Two links keep a rover's body at the mean angle of its rockers. Each runs level between two stainless rod ends whose eyes are 482 mm apart. This part is the piece between them.

The rod ends have male M10 right-hand shanks that reach 48 mm from the eye's centre, threaded over the last 29 mm. A 5 mm jam nut sits on each. The fitter levels the body here by changing the link's length a little, with one eye unhooked. The link pulls and pushes with up to 2 kN. It lies in the open beside the body, where dust and rain reach it, and the nearest screw heads are 28 mm from its axis. We use four a year.

A push of 2 kN over 482 mm makes buckling the first question. A solid 15 mm bar of 7075 buckles at π² × 71,000 × 2,485 / 482² = 7.5 kN, nearly four times the load. At 12 mm the M10 threads would leave walls of only 1 mm; at 15 mm they leave 2.5 mm, and 2 kN there gives 20 MPa.

The bar is bright stock, so apart from two flats it needs only sawing to 420 mm and tapping at both ends. That length puts each end 31 mm from its eye, with room for the jam nut, and 17 mm of the shank inside. The threads are 22 mm deep, which leaves 5 mm at each end to shorten the link.

Both threads are right-handed, like the rod ends. The link is set by half turns of an unhooked eye, 0.75 mm at a time, which is fine enough to level the body.

A bar that is round all along would give a spanner no hold against the jam nuts when they are tightened or freed. So this one has two flats at mid-length, 13 mm across and 12 mm long. Even if the whole bar had that section, with 2,003 mm⁴, it would buckle at 6.0 kN, three times the load.

CAD program (FreeCAD, mm):

```python
"""Link rod."""

import FreeCAD as App
import Part
from FreeCAD import Vector

CROSSBAR_X = -482
PITCH = {3: 0.5, 4: 0.7, 5: 0.8, 6: 1, 8: 1.25, 10: 1.5}
ROD_D = 15
ROD_FROM = 31
ROD_THREAD = 22
ROD_FLATS, ROD_FLATS_LONG = 13, 12  # for a spanner, which holds the rod against its jam nuts


def bored(part, spots, d, deep):
    return part.cut([Part.makeCylinder(d / 2, deep, mouth, inward) for mouth, inward in spots])


def tapped(part, spots, m, deep):
    """A blind thread, with its core hole running on under the tap."""
    part = bored(part, spots, m, deep)
    return bored(part, spots, m - PITCH[m], deep + 2 * PITCH[m])


ROD_LONG = -CROSSBAR_X - 2 * ROD_FROM
ROD_MOUTHS = [
    (Vector(0, 0, ROD_LONG / 2), Vector(0, 0, -1)),
    (Vector(0, 0, -ROD_LONG / 2), Vector(0, 0, 1)),
]


def make_link_rod():
    """Right-hand threads at both ends, so the body is levelled by half turns of a rod end"""
    part = Part.makeCylinder(ROD_D / 2, ROD_LONG, Vector(0, 0, -ROD_LONG / 2))
    part = tapped(part, ROD_MOUTHS, 10, ROD_THREAD)
    for y in (-ROD_FLATS / 2 - 4, ROD_FLATS / 2):
        corner = Vector(-ROD_D / 2, y, -ROD_FLATS_LONG / 2)
        part = part.cut(Part.makeBox(ROD_D, 4, ROD_FLATS_LONG, corner))
    return part.removeSplitter()


result = make_link_rod()
Part.show(result)
```
